This is the pivot shaft on which a robot's tool nose tilts. It drives the nose and lets two leads out. Distances run outward from the nose's middle.

- Nose: 20 mm bore from 7.3 to 23.7 mm, with a 2 mm foam disc on its floor, to be squeezed to 1.3. A 6 x 6 x 14 mm key is centred at 16. The leads enter sideways at 12, opposite the key, through a 7 mm hole. An M3 screw comes up from below at 14.5.
- Bearing: 20 mm bore, from 24.5 to 31.5.
- Worm wheel: 16 mm bore, 43 to 51 mm. It drives through a friction clutch that slips at 12 N m, pressed with 4,900 N. Washer, springs and an M16 x 1 nut reach 61.4.
- A cover lies at 61.9 mm.
- The leads' plugs, 5.7 mm across, pass through and leave upward between the bearing and the worm wheel. A plastic bush, 7.5 mm outside and 6.3 inside, lines their way out.
- Duct dirt and damp reach the nose end.
- 60 a year.

One shaft has to be hollow for the leads and solid for the clutch. It is turned from stainless 303, since its inner end meets damp.

A 10 mm bore runs from the inner end to 40.3 mm and stops there. The leads leave by a 7.5 mm cross hole at 36.3. An open slot, 7 mm wide, lets the inner end slide over the leads where they enter.

The shaft starts at 8.6 mm, which squeezes the foam to 1.3. The keyseat is open at that end, so the shaft slides onto its key, and an M3 cross screw holds it in. The screw's hole breaks into the bore, so it is set with thread locker, which also keeps the damp out. A 23.5 mm collar stops on the bearing.

A 32 mm flange ending at 43 mm is the clutch's fixed face. Beyond it the shaft is 16 mm, threaded for the nut, with flats 12 mm apart that carry the washer round. The clutch's pull over about 150 mm² is 33 MPa.

The model, in OpenSCAD:

```openscad
/* Wire trunnion. The nose's leads are drawn through it, plugs and all, before it slides, greased, into the nose; its open slot passes over them.
Z runs outward from the shaft's inner end, which lies 8.6 from the nose's middle. Y is up when the nose is level. */

$fn = 96;

FORK_HALF = 24;
PAD = 30;
FOAM = 1.3;
TRUNNION_D = 20;
TRUNNION_IN = 7.5;
TRUNNION_COLLAR = 23.5;
TRUNNION_SCREW = 14.5;
WIRE_BORE = 10;
WIRE_WAY = 7;
WIRE_AT = 12;
WIRE_EXIT = 36.3;
WORM_X = 47;
WORM_WHEEL_W = 8;
CLUTCH_D = 32;
CLUTCH_SEAT = 16;
CLUTCH_FLAT = 6;
CLUTCH_END = 61.4;
BEARING_FLANGE = [35, 1.5];  // of the F6804
SLIP = 0.03;
PUSH = 0.01;
edge = 0.4;  // chamfer of outer corners
eps = 0.01;

COLLAR_AT = PAD + BEARING_FLANGE[1];
TRUNNION_KEY = [6, 14, 3.5];
TRUNNION_KEY_AT = 16;
TRUNNION_FLOOR = TRUNNION_IN - 0.2;  // of the nose's bore
WORM_WHEEL_IN = WORM_X - WORM_WHEEL_W / 2;
WORM_WHEEL_OUT = WORM_X + WORM_WHEEL_W / 2;

// Height of a station, measured from the nose's middle, above the shaft's inner end
function z(station) = station - (TRUNNION_FLOOR + FOAM);

module wire_trunnion() {
    slip_r = (TRUNNION_D - SLIP) / 2;
    push_r = (TRUNNION_D - PUSH) / 2;
    collar_r = TRUNNION_COLLAR / 2;
    clutch_r = CLUTCH_D / 2;
    seat_r = CLUTCH_SEAT / 2;
    bore_r = WIRE_BORE / 2;

    rotate_extrude()
        polygon([
            [bore_r + edge, 0],
            [slip_r - edge, 0],
            [slip_r, edge],
            [slip_r, z(FORK_HALF)],
            [push_r, z(FORK_HALF)],
            [push_r, z(COLLAR_AT)],
            [collar_r - edge, z(COLLAR_AT)],
            [collar_r, z(COLLAR_AT) + edge],
            [collar_r, z(WORM_WHEEL_IN - 2)],
            [clutch_r - edge, z(WORM_WHEEL_IN - 2)],
            [clutch_r, z(WORM_WHEEL_IN - 2) + edge],
            [clutch_r, z(WORM_WHEEL_IN) - edge],
            [clutch_r - edge, z(WORM_WHEEL_IN)],
            [seat_r, z(WORM_WHEEL_IN)],
            [seat_r, z(CLUTCH_END) - edge],
            [seat_r - edge, z(CLUTCH_END)],
            [0, z(CLUTCH_END)],
            [0, z(WIRE_EXIT + 4)],
            [bore_r, z(WIRE_EXIT + 4)],
            [bore_r, edge]
        ]);
}

// A round-ended keyseat from z0 to z1 in a shaft along Z, on the side way * X.
module keyseat(radius, width, depth, z0, z1, way = 1) {
    hull()
        for (at = [z0 + width / 2, z1 - width / 2])
            translate([way * (radius - depth), 0, at])
                rotate([0, way * 90, 0])
                    cylinder(d = width, h = depth + 1);
}

// Open toward the nose's middle, so that the trunnion slides onto its key.
module trunnion_keyseat() {
    keyseat(TRUNNION_D / 2, TRUNNION_KEY[0], TRUNNION_KEY[2],
            z(TRUNNION_IN) - TRUNNION_KEY[0],
            z(TRUNNION_KEY_AT + TRUNNION_KEY[1] / 2 + 0.2), -1);
}

module wire_trunnion_exit() {
    depth = 9;
    translate([0, TRUNNION_COLLAR / 2 - depth, z(WIRE_EXIT)])
        rotate([-90, 0, 0])
            cylinder(d = 7.5, h = depth + eps);
}

module wire_trunnion_lock() {
    depth = 7;
    translate([0, -TRUNNION_D / 2 + depth, z(TRUNNION_SCREW)])
        rotate([90, 0, 0])
            cylinder(d = 3, h = depth + eps);
}

difference() {
    wire_trunnion();
    trunnion_keyseat();
    // flats that carry the clutch washer round
    for (angle = [0, 180])
        rotate([0, 0, angle])
            translate([CLUTCH_FLAT, -CLUTCH_SEAT / 2, z(WORM_WHEEL_OUT - 0.5)])
                cube([CLUTCH_SEAT, CLUTCH_SEAT, CLUTCH_END]);
    keyseat(TRUNNION_D / 2, WIRE_WAY, TRUNNION_D / 2 - 3, -WIRE_WAY, z(WIRE_AT + WIRE_WAY / 2));
    wire_trunnion_exit();
    wire_trunnion_lock();
}
```
